Design the soft ring that seals a polished 53 mm ball in a vacuum valve. One ring sits at each end of the ball. Take the end cap's flat face as datum; the ball's centre lies 24.5 mm from it.

- The cap's port, the ball's port and the passage through the ring are 31.75 mm.
- The ring lies in a 56 mm bore. The first 2 mm from the cap is a 63 mm counterbore, where a 2.62 mm O-ring surrounds the ring and needs an inner wall.
- With the valve shut, a slot in the ball begins 19.5 mm from the pipe's axis. The contact must stay inside it.
- The ring must press on the ball without springs or adjustment, and keep sealing against 1 bar, about 114 N.
- It wipes dust at each quarter turn, in corrosive gas, from -26 °C to bakes at 150 °C.
- Two per valve, 800 a year.

PTFE resists the gas and slides easily on the ball, but it creeps, so the ring's shape has to keep up the load. It is turned from rod, with the nose and ball face in one chucking.

Its spherical face is placed for a ball centre 24.7 mm from the back, 0.2 mm more than the room allows. Closing the cap therefore presses it on the ball, with an estimated 1.5 kN when new. The outside is 55.7 mm. The ball spreads the ring by about 0.3 mm, out to the bore, so it acts as a hoop spring and cannot grow off the ball as it warms.

As cut, the contact band runs from 31.75 to 38.1 mm across and ends 0.4 mm inside the slot, or about 0.2 mm once the ring is spread. A flat nose out to 42 mm avoids a feather edge. The ring is 6.3 mm thick there. Its rim is 4 mm long: 2 mm backs the O-ring and 2 mm sits in the bore.

CAD program (CadQuery, mm):

```python
"""Seat. At its free size, so drawn into the ball by its preload. Its back lies at x = 0, on the end cap."""

import cadquery as cq

BODY_L = 49
CAVITY_D = 56
PORT_D = 31.75
BALL_D = 53
SEAT_D = CAVITY_D - 0.3
SEAT_T, SEAT_RIM, SEAT_NOSE_D = 6.3, 4, 42
SEAT_PRELOAD = 0.2  # a new seat is this much thicker than its room: 1.5 kN and 4 MPa on the ball once the caps close
BALL_R = BALL_D / 2
SEAT_CENTRE = BODY_L / 2 + SEAT_PRELOAD

ball = cq.Workplane("XY", origin=(SEAT_CENTRE, 0, 0)).sphere(BALL_R)

seat = (
    cq.Workplane("XY")
    .polyline([
        (0, PORT_D / 2),
        (SEAT_T, PORT_D / 2),
        (SEAT_T, SEAT_NOSE_D / 2),
        (SEAT_RIM, SEAT_D / 2),
        (0, SEAT_D / 2),
    ])
    .close()
    .revolve(360, (0, 0, 0), (1, 0, 0))
    .cut(ball)
)

result = seat
```
